- Holds the upper ends of two blade pivots on a drone propeller, so that the pivot screws are supported at both ends.
- Datum: rotor axis, on the cap's underside; blades along x.
- Seats, all at datum height: a central block 6.5 x 17.7 and two 8 mm bushes at x = ±19.
- Screws from above: two M3 at y = ±6, two M4 button heads at x = ±19.
- The motor's 4 mm pilot stands 2.5 above the datum.
- Blade eyes, 22 across, turn just below.
- Each blade pulls outward with 1,000 N at 5,000 rpm; the cap takes up to half.
- It spins in spray mist and is handled when blades are folded.
- 64,000 a year.

Half a blade's pull, 500 N, reaches the cap at each M4 screw. A flat bar 20 mm wide and 3 mm thick leaves (20 - 4.2) × 3 = 47 mm² beside the hole, so the stress is about 11 MPa. Across the middle three holes leave 9.1 × 3 = 27 mm², or 18 MPa. The 3 mm also covers the 2.5 mm of pilot that stands up through the middle.

The bar is 58 mm long, with ends rounded about the pivots. Between the M3 and M4 screws four round waists narrow it to 16 mm. That section is still 47 mm², as much as at the M4 holes, so the metal removed there was not needed.

Die casting in A380 suits the number and gives the waists and the 1.2 mm rounded upper edge without cutting. The five holes are drilled in one jig, because both pivots must line up with the part below. The casting is tumbled and painted black.

CAD program (build123d, mm):

```python
"""Hub cap."""

import math
from build123d import *

M3_CLEAR = 3.4
BLADE_PIVOT = 19
HUB_SCREW = 6
HUB_PILOT = 4
HUB_L = 58
HUB_W = 20
CAP_T = 3
Z = Vector(0, 0, 1)
ADD = Mode.ADD
CUT = Mode.SUBTRACT


def tan(degrees):
    return math.tan(math.radians(degrees))


def peg(at, way, d, length, draft=0, mode=ADD):
    """Feature: a round boss, d across at its root, narrowing by its draft."""
    plane = Plane(Vector(*at), z_dir=way)
    add(Solid.make_cone(d / 2, d / 2 - length * tan(draft), length, plane) if draft else Solid.make_cylinder(d / 2, length, plane), mode=mode)


def bore(at, way, d, length, draft=0):
    peg(at, way, d, length, draft, CUT)


HUB_HOLES = [(0, HUB_SCREW, M3_CLEAR), (0, -HUB_SCREW, M3_CLEAR), (0, 0, HUB_PILOT + 0.1)]


def hub_bar(thickness, edge):
    with BuildPart() as bar:
        with BuildSketch():
            SlotOverall(HUB_L, HUB_W)
        extrude(amount=thickness, taper=2)
        fillet(bar.edges().group_by(Axis.Z)[-1], edge)
    return bar.part


drilled = True

with BuildPart() as cap:
    add(hub_bar(CAP_T, 1.2))
    with Locations(*[(x, y) for x in (-9, 9) for y in (-13, 13)]):  # waists
        bore((0, 0, 0), Z, 10, CAP_T, -4)
    if drilled:
        for x, y, d in HUB_HOLES + [(s * BLADE_PIVOT, 0, 4.2) for s in (-1, 1)]:
            bore((x, y, 0), Z, d, CAP_T)

result = cap.part
```
